One thumb locks a knife sharpener to the worktop by swinging this part from upright rearward to just past level, with 45 N at most, and it must stay in either position. In mm from its 2.5 steel pin (upright, x rearward), the pin crosses a 5 wide stem that pulls down with up to 170 N, an ABS track between rails 14.8 apart lies 4 below, or 11 when locked, and a 5 wide stop behind the stem then lies 4.4 below. It must pass round a cover plate, 36 wide and 15.8 to 19.8 above the pin, reaching back to x 21, with 7 high fins in front and a 6 thick post below at x 17.7, within 60 of width and 47 above the pin; a rough thumb may push 60 N, crumbs and damp are usual, and 300,000 a year are needed.

The cover stands where a plain lever would rise, so this one is a ring with a 41 mm wide opening. It swings down round the post, and its tab reaches 39.5 mm from the pin. I estimate 37 N to lock on a clean track, and more than 45 N on a gritty one.

Two cams straddle the stem. Their flats lie 4 and 11 mm from the pin, and the nose between them reaches 11.29, so the lever passes over centre and stays down at 95 degrees. The nose radius of 2.5 mm keeps the pressure on the ABS to an estimated 69 MPa; it dents at about 75.

Acetal slides well on ABS and is injection moulded, parted in the ring's plane; two side cores form pin holes and cam flats. A gusset joins ring and cams and lands on the stop. Under a 60 N thumb I estimate the ring's inner elbows at about yield.

The model, in CadQuery:

```python
"""Lever."""

from math import cos, radians, tan
import cadquery as cq

play = 0.1
edge_break = 0.4
core_draft = 0.7
rib_draft = 1
disc_d = 60
core_d = 2
cam_high, cam_r, nose_r = 11, 1.5, 2.5  # cam_high: to the flat that seats when locked
swing = 95
cam_low = 4  # to the flat that seats when released
cheek_front, cheek_back, cheek_top, cheek_knee, cheek_round = -5.2, 2, (0.4, 9.9), (7.4, 5.6), 0.8
spur = [(7, 3.2), (10.2, 3.3), (9.3, 4.6), (7, 4.7)]
cheek_y, cheek_t = 2.8, 4.2
gusset_x, gusset_edge, gusset_z = 4.4, 7.6, 10.4
gusset_knee, gusset_r, gusset_end = (3.2, 22), 4, 18  # it runs out into the ring's sides
sill_core_l = 6  # the ring's sill is cored from the front where the cheeks join it
ring_x, ring_t, ring_low, ring_top, ring_round = -2.9, 5, 4.4, 32, 2.1
ring_w, ring_bar, ring_side, ring_sill, ring_ease = 53, 4.4, 6, 4.4, 2
ring_corners, opening_corners = (9.5, 13), (5, 8)  # lower and upper radii
reach, tab_t, tab_draft, tab_round = 39.5, 2.5, 5, 1.2
tab_base, tab_tip, tab_r = 20, 8, 5.5
pip_z, pip_d, pip_h = 28.8, 1.8, 0.7
pin_d = 2.5
lead_in = 0.3  # the pin's holes are countersunk
pin_grip = 0.06  # interference of the plain shank in the cheeks
sill_z = ring_low + ring_sill / 2
sill_cores = [(side * (cheek_y + cheek_t / 2), sill_z) for side in (-1, 1)]
far = 2 * disc_d


def lean(height, angle):
    return height * tan(radians(angle))


def nearest(body, *points):
    return body.newObject([body.edges(cq.selectors.NearestToPointSelector(point)).val() for point in points])


def both_sides(half):
    return half + [(-u, v) for u, v in reversed(half)]


def locked_face(distance, z):
    """A point of the lever, on a face that lies level and so far under the pin when it is locked."""
    return distance / cos(radians(swing - 90)) - lean(z, swing - 90), z


def pin_hole(d, end):
    """Along y, with a lead-in at both ends."""
    return (
        cq.Workplane("XY")
        .polyline([
            (0, -end), (d / 2 + lead_in, -end), (d / 2, lead_in - end),
            (d / 2, end - lead_in), (d / 2 + lead_in, end), (0, end),
        ])
        .close()
        .revolve(360, (0, 0, 0), (0, 1, 0))
    )


def frame(width, low, top, corners, less):
    low_r, top_r = corners
    points = both_sides([(width / 2 - less, low + less), (width / 2 - less, top - less)])
    return (
        cq.Sketch()
        .polygon(points + points[:1])
        .vertices("<Y").fillet(low_r - less).reset()
        .vertices(">Y").fillet(top_r - less).reset()
    )


def ring_outline(inset):
    outside = frame(ring_w, ring_low, ring_top, ring_corners, inset)
    opening = frame(ring_w - 2 * ring_side, ring_low + ring_sill, ring_top - ring_bar, opening_corners, -inset)
    return outside, opening


def lever_ring():
    outside, opening = ring_outline(0)
    middle = cq.Workplane("YZ", origin=(ring_x, 0, 0))
    margin = ring_ease / 2
    opening_y = ring_w / 2 - ring_side + margin
    around_opening = cq.selectors.BoxSelector(
        (-far, -opening_y, ring_low + ring_sill - margin),
        (far, opening_y, ring_top - ring_bar + margin),
        boundingbox=True,
    )
    return (
        middle.placeSketch(outside).extrude(ring_t / 2, both=True)
        .faces("|X").edges().fillet(ring_round)
        .cut(middle.placeSketch(opening).extrude(ring_t, both=True))
        .faces("|X").edges(around_opening).fillet(ring_ease)
    )


def cheek_plan():
    """One cheek from above; both faces are drafted from the ring's middle plane."""
    rear, outer = cam_high + edge_break, cheek_y + cheek_t
    thin = lean(rear - ring_x, core_draft)
    return [(cheek_front, cheek_y), (ring_x, cheek_y), (rear, cheek_y + thin), (rear, outer - thin), (ring_x, outer), (cheek_front, outer)]


def lever_cheeks():
    """Two cams. The nose between their flats passes over centre 15 degrees before the lever is down."""
    nose = locked_face(cam_high, -cam_low)
    back, toe = locked_face(cam_high, cheek_back), (cheek_front, -cam_low)
    cam = (
        cq.Workplane("XZ")
        .polyline([nose, back, cheek_knee, cheek_top, (ring_x, cheek_top[1] + play), (cheek_front, sill_z), toe])
        .close()
        .extrude(far, both=True)
    )
    cam = nearest(cam, *[(x, 0, z) for x, z in (back, cheek_knee, cheek_top, toe)]).fillet(cam_r)
    cam = nearest(cam, (nose[0], 0, nose[1])).fillet(nose_r)
    cam = cam.union(cq.Workplane("XZ").polyline(spur).close().extrude(far, both=True))

    outer = cheek_y + cheek_t
    cheek = cam.intersect(cq.Workplane("XY").polyline(cheek_plan()).close().extrude(far, both=True))
    cheek = nearest(cheek, (ring_x / 2, outer, cheek_top[1])).fillet(cheek_round)
    return cheek.cut(pin_hole(pin_d - pin_grip, outer)).mirror("XZ", union=True)


def lever_gusset():
    """A web behind the ring's lower bar and corners, which carries the thumb's torque to the cams."""
    outside, opening = ring_outline(play)
    middle = cq.Workplane("YZ", origin=(ring_x, 0, 0))
    web = (
        middle.placeSketch(outside).extrude(gusset_x - ring_x, taper=core_draft)
        .cut(middle.placeSketch(opening).extrude(gusset_x - ring_x, taper=-core_draft))
    )
    profile = (
        cq.Workplane("XZ")
        .polyline([
            (ring_x, 0), locked_face(gusset_x, 0), locked_face(gusset_x, gusset_edge),
            (ring_x + ring_t / 2, gusset_z), (ring_x, gusset_end),
        ])
        .close()
        .extrude(far, both=True)
    )
    plan = (
        cq.Workplane("XY")
        .polyline([
            (ring_x, 0), (gusset_x, 0), (gusset_x, cheek_y + cheek_t / 2),
            gusset_knee, (ring_x, ring_w / 2 + play),
        ])
        .close()
        .extrude(far, both=True)
    )
    plan = nearest(plan, (*gusset_knee, 0)).fillet(gusset_r).mirror("XZ", union=True)
    return web.intersect(profile).intersect(plan)


# Thumb tab, thinning to its tip
root = ring_top - ring_round
tab_points = both_sides([(tab_base / 2, root), (tab_tip / 2, reach)])
tab_outline = cq.Sketch().polygon(tab_points + tab_points[:1]).vertices(">Y").fillet(tab_r).reset()
tab_profile = (
    cq.Workplane("XZ", origin=(ring_x, 0, 0))
    .polyline(both_sides([(tab_t / 2 + lean(reach - root, tab_draft), root), (tab_t / 2, reach)]))
    .close()
    .extrude(far, both=True)
)
tab = (
    cq.Workplane("YZ", origin=(ring_x, 0, 0))
    .placeSketch(tab_outline)
    .extrude(ring_t, both=True)
    .intersect(tab_profile)
    .edges("(not |X) and (not <Z)")
    .fillet(tab_round)
)

lever = tab.union(lever_ring()).union(lever_cheeks()).union(lever_gusset())

# Pad for the sprue, between the cheeks, and a cored hole on each side of it
pad = (
    cq.Workplane("ZY", origin=(ring_x, 0, sill_z))
    .circle(ring_sill / 2 - edge_break)
    .extrude(ring_t / 2, taper=rib_draft)
)
cores = (
    cq.Workplane("YZ", origin=(ring_x - ring_t / 2, 0, 0))
    .pushPoints(sill_cores)
    .circle(core_d / 2)
    .extrude(sill_core_l, taper=rib_draft)
)
lever = lever.union(pad).cut(cores)

# Pip under the tab
pip = (
    cq.Workplane("YZ", origin=(ring_x, 0, pip_z))
    .circle(pip_d / 2)
    .extrude(ring_t / 2 + pip_h, taper=tab_draft)
    .faces(">X").edges().fillet(edge_break)
)

result = lever.union(pip)
```
